Hold a laser range sensor that watches the floor ahead of a moving robot for stairs.

- Datum: top of a horizontal steel plate, midway between two M4 threads that are 24 mm apart across the line of sight.
- The sensor must look forward and 35° below level. Its beam leaves through a notch in the plate, 30 mm wide, which starts 40 mm ahead of the datum and is open at the plate's edge, about 54 mm ahead.
- Sensor: two M3 screws 32 mm apart. Its case is 24 × 20 mm and stands 13 mm in front of its mounting face. A plug about 8 × 5 mm enters from behind, in the middle.
- The case must not touch the plate.
- Load: the sensor's 8 g and the shaking of a robot on hard floors. The angle must not drift.
- Dry indoor air; 120 a year.

One bend can set the angle, so this is a 2 mm S235 strip, 46 mm wide, laser-cut, bent and zinc-plated. The foot lies on the plate with two 4.5 mm holes. The other leg leans forward toward the notch, and its face is square to the beam.

The sensor's middle sits 21 mm up that leg from the heel. There the lower edge of the case clears the plate by about 1.5 mm, and the beam crosses plate level some 51 mm ahead of the datum, inside the notch.

Two 4.2 mm holes take M3 clinch nuts, because 2 mm of sheet gives an M3 thread only four turns. Between them a 16 × 10 mm window passes the plug and leaves about 6 mm of steel to each nut hole. The leg's full width runs through the bend, which keeps the angle stiff.

The model, in FreeCAD:

```python
"""Cliff bracket. Origin at its heel, on the plate's top and 14 ahead of the datum between the M4 threads; -y points ahead, z up."""

import FreeCAD as App
import Part
from FreeCAD import Vector

LEFT = 1
RIGHT = -1
SIDES = (LEFT, RIGHT)
CLEAR = {2.5: 2.9, 3: 3.4, 4: 4.5, 5: 5.5, 6: 6.6, 8: 9}
BEND_R = {2: 2, 3: 4}  # by sheet thickness
CLINCH = {3: (4.2, 6.3, 1.5), 4: (5.4, 7.9, 2), 5: (6.4, 8.7, 2)}  # self-clinching nuts: hole, across, high
DROP_HOLES = 32
CLIFF_TILT = 35
CLIFF_SEAT_AT = 21
CLIFF_FOOT = (12, 14)
RIB_T = 2


def paired(points):
    """Each point, and its twin across x = 0."""
    return [(side * p[0], *p[1:]) for p in points for side in (SIDES if p[0] else (LEFT,))]


def rods(diameter, points, z0, z1):
    return [Part.makeCylinder(diameter / 2, z1 - z0, Vector(x, y, z0)) for x, y in points]


def bent(line, thickness, plane, start, end):
    """Bent sheet that lies to the left of a line in a plane, from start to end along the plane's normal."""
    points = [Vector(x, y, start) for x, y in line]
    ways = [(b - a).normalize() for a, b in zip(points, points[1:])]
    lefts = [Vector(-w.y, w.x, 0) for w in ways]
    others = [p + (a + b) * (thickness / (1 + a.dot(b))) for p, a, b in zip(points, lefts[:1] + lefts, lefts + lefts[-1:])]
    outline = points + others[::-1]
    sheet = Part.Face(Part.makePolygon(outline + outline[:1])).extrude(Vector(0, 0, end - start))
    for p, q, a, b in zip(points[1:], others[1:], ways, ways[1:]):
        inner, outer = (q, p) if a.cross(b).z > 0 else (p, q)
        for corner, radius in ((inner, BEND_R[thickness]), (outer, BEND_R[thickness] + thickness)):
            middle = corner + Vector(0, 0, (end - start) / 2)
            edges = [e for e in sheet.Edges if e.CenterOfMass.distanceToPoint(middle) < 0.001]
            sheet = sheet.makeFillet(radius, edges)
    return sheet.transformed(plane.toMatrix())


YZ = App.Placement(Vector(), App.Rotation(Vector(0, 1, 0), Vector(0, 0, 1), Vector(1, 0, 0), "XYZ"))

# from its bracket's heel, z along the beam
CLIFF_SEAT = App.Placement(Vector(), App.Rotation(Vector(1, 0, 0), 90 + CLIFF_TILT)) * App.Placement(
    Vector(0, CLIFF_SEAT_AT, 0), App.Rotation()
)

tip, half = CLIFF_SEAT.multVec(Vector(0, 10, 0)), DROP_HOLES / 2 + 7
bracket = bent([(tip.y, tip.z), (0, 0), (CLIFF_FOOT[1] + 7, 0)], RIB_T, YZ, -half, half)
bracket = bracket.cut(rods(CLEAR[4], paired([CLIFF_FOOT]), 0, RIB_T))

window = Part.makeBox(16, 10, RIB_T, Vector(-8, -5, -RIB_T))  # for the plug
window = window.makeFillet(2, [e for e in window.Edges if e.BoundBox.ZLength > RIB_T / 2])
openings = [window] + rods(CLINCH[3][0], paired([(DROP_HOLES / 2, 0)]), -RIB_T, 0)
bracket = bracket.cut([o.transformed(CLIFF_SEAT.toMatrix()) for o in openings])

result = bracket
Part.show(result)
```
